- Holds an emergency stop button in the open top of a robot's body, behind the front wall.
- Datum: middle of the wall's inner face; depth counts into the body, z up, with the body's rim at z 50.
- Fixed by four M3 screws that already come through the wall at y ±47, z 3.5 and −22.5.
- Button: for a 22 mm panel hole, in panels up to 6 mm; 40 mm head, 30 mm collar above and 29 mm nut below; its top stands 30 mm above the panel.
- The top must end 5 mm above the rim, with at least 15 mm between head and wall for gloved fingers.
- A hand strikes it with 150 N, straight down.
- The battery lifts out from depth 119 onward; stay clear of it.
- 60 a year, used indoors.

A button top at z 55 that stands 30 mm above its panel puts the panel's upper face at z 25. One bend in a sheet gives that shelf and the upright for the four screws.

I centre the 22.3 mm hole at depth 40, which leaves 20 mm between head and wall. The shelf ends at 62 mm, enough for collar and nut and 57 mm short of the battery.

The slap bends the upright most at the upper screws: 150 N x 38.5 mm over a section 99 mm wide and 3.04 mm thick gives 38 MPa. That is well within 5052-H32, which also takes the 4 mm inside bend radius without cracking.

The bracket is 106 mm wide, so the screw holes at y ±47 keep 4.3 mm to the edge. It is laser-cut, bent once and anodised black. The free corners have a 5 mm radius, as hands pass the shelf when they lift the battery out.

CAD program (FreeCAD, mm):

```python
"""Stop bracket. Bent angle on the front cover's four lower screws; Y is up and Z points into the body."""

import FreeCAD as App
import Part
from FreeCAD import Vector

M3_CLEAR = 3.4
COVER_BOTTOM = -28
COVER_SCREWS = [(20, 45.5), (47, 3.5), (47, -22.5)]
BRACKET_W, BRACKET_T, BRACKET_BEND, BRACKET_CORNER = 106, 3.04, 4, 5
SHELF_Z, SHELF_L, BUTTON_REACH, BUTTON_HOLE = 25, 62, 40, 22.3


def both_ways(points):
    """The points and their mirror images across x = 0."""
    return sorted({(s * x, y) for x, y in points for s in (-1, 1)})


def edge_at(shape, x, y, z):
    """The edge whose centre is nearest to the point."""
    return min(shape.Edges, key=lambda e: e.CenterOfMass.distanceToPoint(Vector(x, y, z)))


BRACKET_SCREWS = both_ways(COVER_SCREWS[1:])

section = [(COVER_BOTTOM, 0), (SHELF_Z, 0), (SHELF_Z, SHELF_L), (SHELF_Z - BRACKET_T, SHELF_L), (SHELF_Z - BRACKET_T, BRACKET_T),
           (COVER_BOTTOM, BRACKET_T)]
outline = Part.makePolygon([Vector(-BRACKET_W / 2, y, z) for y, z in section + section[:1]])
bracket = Part.Face(outline).extrude(Vector(BRACKET_W, 0, 0))
bracket = bracket.makeFillet(BRACKET_BEND, [edge_at(bracket, 0, SHELF_Z - BRACKET_T, BRACKET_T)])
bracket = bracket.makeFillet(BRACKET_BEND + BRACKET_T, [edge_at(bracket, 0, SHELF_Z, 0)])

corners = []
for x in (-BRACKET_W / 2, BRACKET_W / 2):
    corners.append(edge_at(bracket, x, COVER_BOTTOM, BRACKET_T / 2))
    corners.append(edge_at(bracket, x, SHELF_Z - BRACKET_T / 2, SHELF_L))
bracket = bracket.makeFillet(BRACKET_CORNER, corners)

holes = [Part.makeCylinder(M3_CLEAR / 2, BRACKET_T + 2, Vector(x, y, -1)) for x, y in BRACKET_SCREWS]
holes.append(Part.makeCylinder(BUTTON_HOLE / 2, BRACKET_T + 2, Vector(0, SHELF_Z - BRACKET_T - 1, BUTTON_REACH), Vector(0, 1, 0)))
for hole in holes:
    bracket = bracket.cut(hole)

result = bracket
Part.show(result)
```
